A guided tug's battery slides out sideways for exchange. This tray carries it. x is measured from the tug's middle, + outward, and z from the runners' bed.

- Battery: 9.5 kg, 145 mm wide, from x = -108 to 217. Four M5 threads in bosses 151 mm apart over their faces, at x = -50 and 170, 66 mm over the battery's underside.
- The battery's inner end must meet its buffers first.
- Door welded on, with its inner face at x = 250.5.
- Runner lips 156 mm apart.
- Two fixed rails above the tray's edges, 74.5 to 89.5 mm from its middle line: underside at z = 92 outward of x = 137, and at z = 97 inward of it.
- Pulled out unsupported, it must catch after 200 mm; lifted level, it must come right out.
- 60 a year.

A channel folded from 2 mm S235 gives floor and sides in two bends. It is 155 mm wide outside, which leaves 0.5 mm to each runner lip, and 151 mm inside, which just takes the battery's bosses. Four 5.5 mm holes, 68 mm above its underside, take the screws.

It ends at x = -83, so the battery stands 25 mm beyond it and reaches the buffers alone.

The sides do the catching. They are 90 mm high over the last 20 mm, and 82 mm elsewhere. Level, these teeth pass 2 mm under the rails. Drawn out without support, the tray tips, its inner end rises, and the teeth meet the rails' step at 200 mm. If the sides were 90 mm high throughout, their edges would meet the low part of the rails first and keep the teeth down.

The tray is powder coated with its door.

The model, in OpenSCAD:

```openscad
// Battery drawer. The origin lies under its middle line. Each side ends in a tooth for the fixed rails.

$fn = 96;

THIN = 2;
PLATE = 6;
CLEAR_5 = 5.5;  // clearance hole, ISO 273
HALF_W = 252.5;
GROUND = 25;
FLOOR_Z = GROUND + PLATE;
DRAWER_W = 155;
DRAWER_H = 90;
DRAWER_BACK = -83;
TOOTH_L = 20;
TOOTH_H = 8;
BATTERY_SCREW_X = [-50, 170];
BATTERY_SCREW_Z = 105;
RUNNER_BED = 6;
DRAWER_Z = FLOOR_Z + RUNNER_BED;
eps = 0.01;

module block(x0, x1, y0, y1, z0, z1) {
    translate([x0, y0, z0])
        cube([x1 - x0, y1 - y0, z1 - z0]);
}

// A rectangle that stands on the x axis, with its lower corners rounded.
module trough(width, height, radius) {
    hull() {
        for (side = [-1, 1])
            translate([side * (width / 2 - radius), radius])
                circle(r = radius);
        translate([-width / 2, radius])
            square([width, height - radius]);
    }
}

// Section of a sheet that is folded up at both sides; the inner radii are one thickness.
module folded(width, height, thick) {
    difference() {
        trough(width, height, 2 * thick);
        translate([0, thick])
            trough(width - 2 * thick, height - thick + eps, thick);
    }
}

difference() {
    translate([DRAWER_BACK, 0, 0])
        rotate([90, 0, 90])
            linear_extrude(height = HALF_W - THIN - DRAWER_BACK)
                folded(DRAWER_W, DRAWER_H, THIN);

    for (x = BATTERY_SCREW_X)
        translate([x, 0, BATTERY_SCREW_Z - DRAWER_Z])
            rotate([90, 0, 0])
                cylinder(d = CLEAR_5, h = 2 * DRAWER_W, center = true);

    block(DRAWER_BACK + TOOTH_L, HALF_W, -DRAWER_W, DRAWER_W, DRAWER_H - TOOTH_H, DRAWER_H + eps);
}
```
